- Fixed core of a drone's outrunner motor: it holds the stator outside and the shaft's bearings inside.
- Datum: foot face, on the shaft's axis.
- Mount below: four M5 screws on a 50 mm circle. A 34.95 mm spigot rises 3 mm and backs the lower bearing.
- Two bearings, 35 mm outside and 11 mm wide, at heights 3 to 14 and 32 to 43 mm, with a spacer between.
- Stator: 44 mm bore, 25 mm high, underside at 20 mm. Its cooling holes begin 25 mm from the axis and must stay open.
- The spinning bell is 47 mm above the foot. Its 20.4 mm boss reaches down to the upper bearing.
- Thrust 433 N upward through the upper bearing; torque 24 N m.
- Outdoors; 400 a year.

Everything here is round and must share one axis, so the base is turned from 6061, with both bearings in one straight 35 mm bore.

The bore is open at the foot. Bearings and spacer go in from below, and the mount's spigot shuts them in. At the top a lip narrows to 30 mm and takes the thrust: 433 N over π × 35 × 2.5 mm = 275 mm² is 1.6 MPa in shear. The bell's boss passes through it, and the base ends at 45.5 mm, 1.5 mm under the bell.

The stator seat is 44.04 mm, to be knurled and pressed in with retaining compound. Torque asks 24 N m / 22 mm = 1.1 kN round the seat, about 0.33 MPa over its area.

The shoulder under the stator stops at 25 mm radius, where the cooling holes begin. Below it the body flares to 31 mm, which leaves 3.5 mm of metal outside the M5 threads. These are 11 mm deep.

The part in OpenSCAD (millimetres):

```openscad
// Motor base. Its foot is at z = 30, so heights above the foot are z less 30.

$fn = 96;

PITCH = 0.8;  // M5
CORE = 4.2;
MOUNT_TOP = 30;
STATOR_BORE = 44;
STATOR_Z = 50;
BEARING_D = 35;
BEARING_W = 11;
BEARING_Z = [33, 62];
FOOT_CIRCLE = 50;
eps = 0.01;

// A blind thread with its core hole, upward from z = 0.
module tapped(d, depth) {
    translate([0, 0, -eps]) {
        cylinder(d = d, h = depth + eps);
        cylinder(d = CORE, h = depth + 3 * PITCH + eps);
    }
}

BEARING_TOP = BEARING_Z[1] + BEARING_W;
BASE_OUTSIDE = [
    [STATOR_BORE / 2 - 0.5, BEARING_TOP + 2.5],
    [STATOR_BORE / 2 + 0.02, BEARING_TOP + 1],
    [STATOR_BORE / 2 + 0.02, STATOR_Z],
    [25, STATOR_Z],
    [31, STATOR_Z - 4],
    [31, MOUNT_TOP]
];
BASE_INSIDE = [
    [BEARING_D / 2 + 0.5, MOUNT_TOP],
    [BEARING_D / 2, MOUNT_TOP + 1],
    [BEARING_D / 2, BEARING_TOP],
    [15, BEARING_TOP],
    [15, BEARING_TOP + 2.5]
];

module base() {
    difference() {
        rotate_extrude()
            polygon(concat(BASE_OUTSIDE, BASE_INSIDE));
        for (angle = [45 : 90 : 315])
            rotate([0, 0, angle])
                translate([FOOT_CIRCLE / 2, 0, MOUNT_TOP])
                    tapped(5, 11);
    }
}

base();
```
